A lifting magnet for steel plate has two long side walls that also serve as its outer poles; please design one. We need 96 a year.

It is welded under the edge of a yoke, 2200 mm long and 20 mm thick, whose top is 260 mm above the magnet's contact face. The magnet's centre pole is 1800 mm long and 40 mm thick and works at 1.0 T. Half of its flux returns through each side wall.

The winding between the poles is potted in resin and must be enclosed along the yoke's whole length. A cover plate is welded to the wall's inner face, 21 to 29 mm above the contact face. The lower edge lands on plates many times a day.

Half the centre pole's flux is 0.036 Wb (1.0 T over 0.9 m x 0.04 m). Through a wall 2200 mm long and 20 mm thick that is 0.82 T, so the wall is never the bottleneck. At this density its edge pulls with 11.7 kN, and the pair adds 23.4 kN to the magnet.

A thinner wall would concentrate the flux and pull harder for its area, but it would also be a weaker edge to land on. I keep 20 mm, the same plate as the yoke.

The length follows the yoke, 2200 mm, so the wall encloses the winding from end to end. The height is 260 - 20 = 240 mm, which brings its edge level with the centre pole; a gap under either one would cost pull. The piece is a plain rectangle of S235, cut from plate and welded on.

The model, in OpenSCAD:

```openscad
// Outer pole, drawn lying flat about its middle: x runs along the yoke, y up, and the contact edge is at y = -120.

$fn = 96;

magnet_length = 2200;
magnet_height = 260;
magnet_t = 20;

pole_height = magnet_height - magnet_t;

module plate(length, width, thickness) {
    cube([length, width, thickness], center = true);
}

plate(magnet_length, pole_height, magnet_t);
```
